A small sprung lever under a drop-out fuse holder keeps the holder's toggle locked. The fuse link's taut tail holds the lever cocked. When the link melts, the lever must swing 115°, free the toggle and pull the tail out of the tube. Positions are outward and up from its shaft.
- Shaft: 5 mm, in a yoke 25 mm wide inside.
- Spring: a coil round the shaft, 14.4 mm outside and 20 mm long, giving 0.65 Nm when cocked.
- Toggle: hold back a 25 mm wide tab whose outer face runs from (21.6, 8.4) to (19.6, 15.6). It pushes outward with an estimated 35 N, plus the shock of closing.
- Tail: 3.2 mm thick, or up to 7 mm for 100 A links. It leaves a 12.7 mm bore centred 43 mm out, through a mouth 12 mm up, and runs round the lever's end and back beneath it. Pull in the link: 25 N at most.
- Rain, salt and hot gas. 6,000 a year.

The lever is a channel bent from 1.5 mm stainless sheet, which stands rain and hot gas without a coating that could flake. It is blanked and pierced in one die, then folded.

The channel is 24 mm wide, so it turns freely in the yoke, and 21 mm inside, so the spring sits between its walls. The floor lies against the coil, 7.2 mm from the shaft's axis. Holes of 5.25 mm carry it on the shaft.

Each wall ends in an upright catch, 23 mm from the shaft along the lever, which hooks the tab. At its root the catch is nearly 7 mm deep. Half of 35 N bends it with less than 10 MPa, which leaves plenty for the closing shock.

Beyond the catches a 17 mm wide lip turns up at 40 mm, under the near side of the bore. The tail then drops almost straight onto it. It pulls up at 43.1 mm and back at 10.3 mm, so the spring puts 0.65 Nm / 32.8 mm, or about 20 N, into the link. The lip's bend is rounded for the tail, and a notch 7 mm wide keeps it central.

The toggle adds to the link's pull. The tab's lower edge bears on the catches 2.5 mm above the shaft, measured square to the lever, so its 35 N turns the lever towards release with another 0.09 Nm. That is why the lip stands as far out as 40 mm. At 36 mm the link would carry 0.74 Nm / 28.8 mm, or 25.6 N, which is 0.6 N over the limit. At 40 mm the pull is 0.74 Nm / 32.8 mm, or about 23 N, and the lip still clears the tube's mouth by 1 mm.

CAD program (FreeCAD, mm):

```python
"""Flipper.

The origin is on the shaft's axis, midway between the walls. x runs along the lever, which is cocked 15 degrees up from outward.
"""

import math

import FreeCAD as App
import Part
from FreeCAD import Vector

EDGE = 1
SHAFT_HOLE = 5.25
FLIPPER_T = 1.5
FLIPPER_W = 24
FLIPPER_EAR, FLIPPER_REACH, LIP_W, LIP_R, LIP_L, NOTCH = 31, 40, 17, 3, 7.5, (4, 7)  # the reach keeps the link's pull under 25 N; the notch takes a 100 A tail
CATCH_X = 23
CATCH_W = 4
CATCH_FLOOR = 0.5
CATCH_TOP = 7
COIL_WIRE = 1.8
COIL_D = 12.6
COIL_R = (COIL_D + COIL_WIRE) / 2
LIP_PATH = [(FLIPPER_REACH, LIP_L - COIL_R), (FLIPPER_REACH, -COIL_R, LIP_R), (-COIL_R, -COIL_R)]


def outline(corners):
    """A polygon; a corner's third number is its radius."""
    points = [Vector(*corner[:2]) for corner in corners]
    bends = []
    for corner, before, point, after in zip(corners, points[-1:] + points, points, points[1:] + points[:1]):
        if len(corner) < 3:
            bends.append([point])
            continue
        radius = corner[2]
        a = (before - point).normalize()
        b = (after - point).normalize()
        half = a.getAngle(b) / 2
        reach = radius / math.tan(half)
        middle = point + (a + b).normalize() * (radius / math.sin(half) - radius)
        bends.append([point + a * reach, middle, point + b * reach])
    edges = []
    for last, bend in zip(bends[-1:] + bends, bends):
        edges.append(Part.LineSegment(last[-1], bend[0]).toShape())
        if len(bend) == 3:
            edges.append(Part.Arc(*bend).toShape())
    return Part.Face(Part.Wire(edges))


def turns(path):
    """Degrees to the left at each corner."""
    legs = [Vector(*b[:2]) - Vector(*a[:2]) for a, b in zip(path, path[1:])]
    return [0, *(math.degrees(math.atan2(a.cross(b).z, a.dot(b))) for a, b in zip(legs, legs[1:])), 0]


def strip(path, thickness):
    """The edge view of a bent strip."""
    legs = [(Vector(*b[:2]) - Vector(*a[:2])).normalize() for a, b in zip(path, path[1:])]
    face, back = [], []
    for (x, y, *radius), leg, turn in zip(path, [legs[0], *legs], turns(path)):
        across = App.Rotation(Vector(0, 0, 1), 90 + turn / 2).multVec(leg) * (thickness / math.cos(math.radians(turn / 2)))
        face.append((x, y, *(r + thickness * (turn > 0) for r in radius)))
        back.append((x + across.x, y + across.y, *(r + thickness * (turn < 0) for r in radius)))
    return outline(face + back[::-1])


def extrude_both(face, amount):
    """Extrude a face in XY by the amount each way."""
    return face.translated(Vector(0, 0, -amount)).extrude(Vector(0, 0, 2 * amount))


EAR_FOOT = FLIPPER_T - COIL_R
FLIPPER_SIDE = [(-COIL_R, COIL_R, COIL_R), (3, COIL_R, COIL_R), (13, CATCH_FLOOR, 2), (CATCH_X, CATCH_FLOOR, EDGE), (CATCH_X, CATCH_TOP, EDGE),
                (CATCH_X + CATCH_W, CATCH_TOP, 2), (FLIPPER_EAR, EAR_FOOT + 3, 2)]

inside = FLIPPER_W / 2 - FLIPPER_T
channel = [(inside, COIL_R), (inside, -COIL_R, FLIPPER_T), (-inside, -COIL_R, FLIPPER_T), (-inside, COIL_R)]
flipper = extrude_both(strip(channel, FLIPPER_T), FLIPPER_REACH).rotated(Vector(0, 0, 0), Vector(0, 1, 0), 90)
side = outline([*FLIPPER_SIDE, (FLIPPER_EAR, -FLIPPER_W), (-COIL_R, -FLIPPER_W)])
flipper = flipper.common(extrude_both(side, FLIPPER_W))
flipper = flipper.fuse(extrude_both(strip(LIP_PATH, FLIPPER_T), LIP_W / 2)).removeSplitter()
flipper = flipper.cut(Part.makeCylinder(SHAFT_HOLE / 2, 2 * FLIPPER_W, Vector(0, 0, -FLIPPER_W)))

# notch for the link's tail
x, lip_top = LIP_PATH[0]
notch_r = NOTCH[1] / 2
bottom = lip_top - NOTCH[0]
left = Vector(x, bottom + notch_r, -notch_r)
right = Vector(x, bottom + notch_r, notch_r)
arc = Part.Arc(left, Vector(x, bottom, 0), right).toShape()
sides = Part.makePolygon([right, Vector(x, lip_top + NOTCH[0], notch_r), Vector(x, lip_top + NOTCH[0], -notch_r), left])
notch = Part.Face(Part.Wire([arc, *sides.Edges])).extrude(Vector(FLIPPER_T, 0, 0))

result = flipper.cut(notch).removeSplitter()
Part.show(result)
```
